The back of our plug-in network module is open, and needs an enclosure that also guides it into its bay. Datum: the middle of the module's front face, with depth measured behind it.

The circuit board is 111.5 × 38, its middle at (-3.9, 0) and its rear face 17.8 deep. Four 5.5 hexagon standoffs with M3 threads end 47.8 deep, at (-38, 12.5), (-38, -12.5), (8.5, -11) and (48.2, 9). A connector of 19 × 10 at (34, -9) faces backward and must float 0.8 each way. The bay's walls are at x = -60.5 and 52.5, its floor at -21.3 before it's painted, and its backstop 51.9 deep; allow 2.4 for screw heads. Earthing springs hang from its ceiling to 20.35 above the middle, and work when lifted by 0.4.

It's slid in and out by hand beside live equipment. 3,000 a year.

The springs need bare metal and the bay needs a smooth slider, so I choose galvanised DX51D sheet, 1.21 thick, punched, folded and tumbled.

Top, back and bottom form a U. The top is at 20.75, which lifts the springs by 0.4. The bottom runs 0.15 above the bare floor, as room for its paint. The back's outer face is 49 deep, so the screw heads stay 0.5 off the backstop.

Two short sides fold forward from the back, 112.2 apart over their outer faces. Their bends have a 2.4 inside radius, and these round corners lead the module into the bay. The board is wider than the space between the sides, so they stop 2 behind it. The right side is also cut low, because the standoff at (48.2, 9) would foul it; a small tab of the back reaches out to that screw.

The connector's window is 20.6 × 11.6, which gives its 0.8 float.

The model, in OpenSCAD:

```openscad
/* Module shell. A box, open to the front. It slides on the floor, and the round bends of its back lead it into the bay.
The origin is the middle of the module's front face; y is up and z points forward, so depths are negative. */

$fn = 96;

T = 1.21;
R = 1.2;
RELIEF = 3.4;
BOARD_T = 1.6;
BOARD_HOLE = 3.2;
COAT_ROOM = 0.15;  // for the powder coat on the bay's floor
MODULE_Z = 22.5;
FACE_H = 41.5;
STUDS = [[-38, 12.5], [-38, -12.5], [8.5, -11], [48.2, 9]];
STUD_L = 15;
SPACER_L = 30;
SHELL_X = [-60, 52.2];
SHELL_R = 2.4;
NET_Y = T + STUD_L;  // front of the network board
SHELL_Y = NET_Y + BOARD_T + SPACER_L + T;
PLUG_AT = [34, -9];
PLUG = [19, 10];
PLUG_FLOAT = 0.8;
eps = 0.01;

x0 = SHELL_X[0];
x1 = SHELL_X[1];
low = 1.5 * T + COAT_ROOM - MODULE_Z;
top = FACE_H / 2 - T / 2;
back = T / 2 - SHELL_Y;
sides = -NET_Y - BOARD_T - 2;
relief = SHELL_R + 2 * T;

// A rectangle from its spans, with both rear corners round.
module outline(width, depth, r) {
    hull() {
        for (x = [width[0] + r, width[1] - r])
            translate([x, depth[0] + r]) circle(r);
        translate([width[0], depth[0] + r])
            square([width[1] - width[0], depth[1] - depth[0] - r]);
    }
}

// Profile of a sheet with two round bends at the back, open to the front.
module folded(width, front, r = R) {
    difference() {
        outline(width, [back - T / 2, front], r + T);
        outline([width[0] + T, width[1] - T], [back + T / 2, front + eps], r);
    }
}

module shell() {
    // floor, back and top
    translate([x0 + relief, 0, 0])
        rotate([90, 0, 90])
            linear_extrude(x1 - x0 - 2 * relief)
                folded([low - T / 2, top + T / 2], -RELIEF);

    for (side = [
        [x0, 0, top - RELIEF],
        [0, x1, STUDS[3][1] - 7]  // the right side leaves room for a spacer
    ])
        translate([0, side[2], 0])
            rotate([90, 0, 0])
                linear_extrude(side[2] - low - RELIEF)
                    intersection() {
                        folded(SHELL_X, sides, SHELL_R);
                        translate([side[0], -SHELL_Y])
                            square([side[1] - side[0], SHELL_Y]);
                    }

    translate([STUDS[3][0], STUDS[3][1], back])
        cube([7, 8, T], center = true);
}

module holes() {
    for (p = STUDS)
        translate([p[0], p[1], -SHELL_Y - eps])
            cylinder(d = BOARD_HOLE, h = T + 2 * eps);
}

difference() {
    shell();
    translate([PLUG_AT[0], PLUG_AT[1], back])
        cube([PLUG[0] + 2 * PLUG_FLOAT, PLUG[1] + 2 * PLUG_FLOAT, T + 2 * eps], center = true);
    holes();
}
```
